A pool cleaner's charging socket needs a cap that the owner screws on by hand before each dive to 3 m.

Heights are from the top of the socket's collar. The socket's neck has an M24 x 1.5 outside thread and ends 8.2 mm up. A flat rubber ring lies on the collar, 24.2 inside, 28 outside and 1.5 thick; squeeze it to 1.2. The socket sits in a round well, 32 wide at 1.2 up and 35 wide at the panel's face, 10 up. Above the panel the height is free up to the cleaner's lid, whose front edge swings over the cap as it opens: 31 up over the socket's middle, and 26.5 up at 15 behind it.

A tether of TPU keeps the cap from getting lost; its eye can be stretched over a head when it is fitted. Its eye is 2 thick, with a 7.3 hole and 13.5 outside, and must turn freely on top of the cap. Wet fingers, sun, chlorine; 30,000 pieces a year.

Grip comes first: the cap is 29.4 mm across and 20.3 mm high, so 11.5 mm stands above the panel for the fingers. Twenty shallow flutes keep wet fingers from slipping.

ASA stands the sun. The blank is moulded, and the M24 x 1.5 thread is cut afterwards, which spares the mould an unscrewing core. The thread is 10 mm long, more than the 7 mm of neck that enters it.

The plain rim presses on the rubber ring. The flutes stop at a diameter of 28.3 mm, just outside the ring's 28, so they don't break its sealing face.

On top stands a 7 mm stud with a 13.5 mm head. The groove between is 2.3 mm high, so the 2 mm eye turns freely. Slides form that groove in the mould, and a small bore up the stud avoids a thick lump of plastic.

The model, in CadQuery:

```python
"""Charging cap. Its rim is at z = 0, 1.2 above the socket's collar when the ring is squeezed.
The M24 x 1.5 thread is drawn as a plain bore of 24; before it is cut, the bore there is 22.4."""

import math
import cadquery as cq

CAP_D = 29.4
CAP_H = 20.3
CAP_THREAD = 24
STUD_D = 7
STUD_HEAD = 13.5
CAP_THREADED = 10
CAP_BORE = 22.4
CAP_BORED = 12.7
CAP_CORE = 21.8
CAP_FLOOR = CAP_H - 2.6


def tan(degrees):
    return math.tan(math.radians(degrees))


def cap_body(bore):
    """The cap round a bore, which is given by points from its mouth to its floor."""
    r, eye = CAP_D / 2, CAP_H + 2.3
    shoulder, crown = (r - 0.2, CAP_H - 0.8), (4.2, eye + 3.1)
    points = [
        (r, 0), shoulder, (STUD_HEAD / 2, CAP_H), (STUD_D / 2, CAP_H),
        (STUD_D / 2, eye), (STUD_HEAD / 2, eye), (STUD_HEAD / 2, eye + 1.2), crown, (0, eye + 3.4),
        (0, eye + 1), (1.5, eye + 1), (1.7, CAP_FLOOR), *bore[::-1],
    ]
    profile = (
        cq.Sketch()
        .polygon([*points, points[0]])
        .vertices(cq.selectors.NearestToPointSelector((*shoulder, 0)))
        .fillet(1.2)
        .reset()
        .vertices(cq.selectors.NearestToPointSelector((*crown, 0)))
        .fillet(3)
        .reset()
    )
    cap = cq.Workplane("XZ").placeSketch(profile).revolve(360, (0, 0, 0), (0, 1, 0))

    # finger grip
    length = CAP_H + 1
    groove = cq.Solid.makeCone(1.3, 1.3 + length * tan(0.9), length, cq.Vector(0, 0, -1))
    grip = (
        cq.Workplane("XY")
        .polarArray(r + 0.75, 9, 360, 20)
        .eachpoint(lambda loc: groove.moved(loc), True)
    )
    return cap.cut(grip)


major, minor = CAP_THREAD / 2, CAP_BORE / 2

result = cap_body([
    (major, 0), (major, CAP_THREADED), (minor, CAP_THREADED), (minor, CAP_BORED),
    (CAP_CORE / 2 + (CAP_FLOOR - CAP_BORED) * tan(0.6), CAP_BORED), (CAP_CORE / 2, CAP_FLOOR),
])
```
